This is the rack-side member of a three-member ball slide for a server. Lengths run rearward from the rail's front face; levels are from the line of the balls, positive toward the server.

- Below: a fixed channel, face at -5.75 mm. Three studs with 3 mm tails at 85, 235 and 540 mm and a spring post at 105 mm hang from this member.
- Inside: two rows of 2.5 mm balls, 32.2 mm apart. Their cages must stop with the first ball centred at 43.7 mm when out, and the last at 517.7 mm when home.
- Middle member: travels 300 mm forward. There its stop, at level -4, must meet a face at 364.1 mm, while a latch leg drops in at 351.5 mm to block the return. On the way the leg passes 3.25 mm below mid-height.
- Rear: a cable-arm bracket on two rivets, 9 mm above and below, at 699.5 mm.
- The rail's sides stand 40.6 mm apart.

Out, the balls press with 330 N down near 68 mm and 205 N up near 343 mm. 200,000 a year.

The balls press hardest far ahead of the rear stud, so the member works as a beam on its studs. Taking only the first and last, the moment peaks at about 25 N·m near 343 mm. A 1 mm section with a modulus of some 450 mm³ sees 56 MPa there. I roll form it from S355 and zinc plate it.

Each side is rolled into a raceway of 1.27 mm radius that wraps the 1.25 mm ball radius by 35 degrees either way, so the balls guide in both directions. Over the raceways it is 36.7 mm wide and fits between the rail's sides.

One tab does both stop jobs. It is slit free in the coil, 12 mm wide, and stepped up 1.15 mm to level -4. Its rear face meets the middle member's stop and its front face the latch leg. Its rear corner is cut as a ramp, which leads the leg round.

Dimples pressed into the raceways end the balls' run. Stud and post holes are countersunk on the slide's side, where the cage and middle member pass.

CAD program (CadQuery, mm):

```python
"""Outer member, lying on its rack side; in the rack -x is up. Its stepped tab meets the middle member's from the front; the latch's leg rides round it and drops in before it."""

from math import cos, radians, sin
import cadquery as cq

STUDS = [(0, y) for y in (85, 235, 540)]
SLIDE_POST = (0, 105)
HOLE = 3.1
LAND = 0.5
T, R, RACE = 1, 0.8, 1.27
WRAP = 35
BEND = R + T / 2
REACH = RACE + T / 2 + BEND
SIN, COS = sin(radians(WRAP)), cos(radians(WRAP))
OUTER_X = 16.1
OUTER_Z = -5.15
OUTER_Y = (22.5, 708)
MIDDLE_TRAVEL = 300
OUTER_STOPS = (31, 40.7, 522)
SLIT = 1
LEVER_T = 1.5
LATCH_AT = (2.5, 625)
LEG_X, LEG_Y, LEG_PLAY = 1.5, (20, 26.5), 0.5  # from the latch's pivot
STOP_ROOT, STOP_RISE, STOP_WIDE, STOP_RAMP = -8, 1.15, 12, (2.4, 6)  # the stepped tabs that end the middle member's travel
STOP_Y = LATCH_AT[1] + LEG_Y[1] + 0.6 + STOP_WIDE / 2 - MIDDLE_TRAVEL
STOP_TIP = LATCH_AT[0] + LEG_X - LEVER_T / 2 - LEG_PLAY
TAIL_RIVETS = [(-9, 699.5), (9, 699.5)]


def folded(section, start, t, run):
    """Section of sheet along its middle plane: flats as lengths, bends as (angle, inside radius)."""
    (x, y), heading = start, 0
    stations = [(x, y, heading)]  # the start, then the middle and the end of each step
    for step in run:
        for _ in range(2):
            if isinstance(step, tuple):
                turn = step[0] / 2
                chord = 2 * (step[1] + t / 2) * sin(radians(abs(turn) / 2))
            else:
                turn, chord = 0, step / 2
            x += chord * cos(radians(heading + turn / 2))
            y += chord * sin(radians(heading + turn / 2))
            heading += turn
            stations.append((x, y, heading))
    left, right = [
        [(x - side * t / 2 * sin(radians(a)), y + side * t / 2 * cos(radians(a))) for x, y, a in stations]
        for side in (1, -1)
    ]

    section = section.moveTo(*left[0])
    for i, step in enumerate(run):
        middle, end = left[2 * i + 1], left[2 * i + 2]
        section = section.threePointArc(middle, end) if isinstance(step, tuple) else section.lineTo(*end)
    section = section.lineTo(*right[-1])
    for i, step in reversed(list(enumerate(run))):
        middle, end = right[2 * i + 1], right[2 * i]
        section = section.threePointArc(middle, end) if isinstance(step, tuple) else section.lineTo(*end)
    return section.close()


RACEWAY = (2 * WRAP, RACE)

# The channel, from its right half
run = [OUTER_X + REACH * COS - 2 * BEND, (90, R), -OUTER_Z - BEND - REACH * SIN, (-WRAP, R), RACEWAY, (-WRAP, R), 1.2]
part = (
    folded(cq.Workplane("XZ", origin=(0, OUTER_Y[1], 0)), (0, OUTER_Z), T, run)
    .extrude(OUTER_Y[1] - OUTER_Y[0])
    .mirror("YZ", union=True)
)

# The stepped tab. It is slit free in the coil, and bent later.
slope = (STOP_RISE - 2 * BEND * (1 - cos(radians(45)))) / sin(radians(45))
flat = STOP_TIP - STOP_ROOT - (2 * BEND + slope) * sin(radians(45))
unfolded = 2 * radians(45) * BEND + slope + flat
slit = cq.Workplane("XY", origin=(STOP_ROOT, STOP_Y, OUTER_Z)).box(
    unfolded + SLIT, STOP_WIDE + 2 * SLIT, T, centered=(False, True, True)
)
tab = folded(
    cq.Workplane("XZ", origin=(0, STOP_Y, 0)), (STOP_ROOT, OUTER_Z), T, [(45, R), slope, (-45, R), flat]
).extrude(STOP_WIDE / 2, both=True)
part = part.cut(slit).union(tab)

(deep, long), rear = STOP_RAMP, STOP_Y + STOP_WIDE / 2
ramp = (
    cq.Workplane("XY", origin=(0, 0, OUTER_Z - T))
    .polyline([(STOP_TIP - deep, rear), (STOP_TIP, rear - long), (STOP_TIP, rear)])
    .close()
    .extrude(2 * T + STOP_RISE)
)
part = part.cut(ramp)

# Rivet holes, countersunk from above, and at the tail from below
part = (
    part.copyWorkplane(cq.Workplane("XY", origin=(0, 0, OUTER_Z + T / 2)))
    .pushPoints([*STUDS, SLIDE_POST])
    .cskHole(HOLE, HOLE + 2 * (T - LAND), 90)
)
part = (
    part.copyWorkplane(cq.Workplane("YX", origin=(0, 0, OUTER_Z - T / 2)))
    .pushPoints([(y, x) for x, y in TAIL_RIVETS])
    .cskHole(HOLE, HOLE + 2 * (T - LAND), 90)
)

# Dimples push the raceways of both ball rows inward, into the balls' way
for side in (-1, 1):
    punch = (
        cq.Workplane("YZ", origin=(side * OUTER_X, 0, 0))
        .pushPoints([(y, 0) for y in OUTER_STOPS])
        .circle(0.9)
        .extrude(side * 2.6)
    )
    slugs = part.intersect(punch)
    part = part.cut(punch).union(slugs.translate((-0.6 * side, 0, 0)))

result = part
```
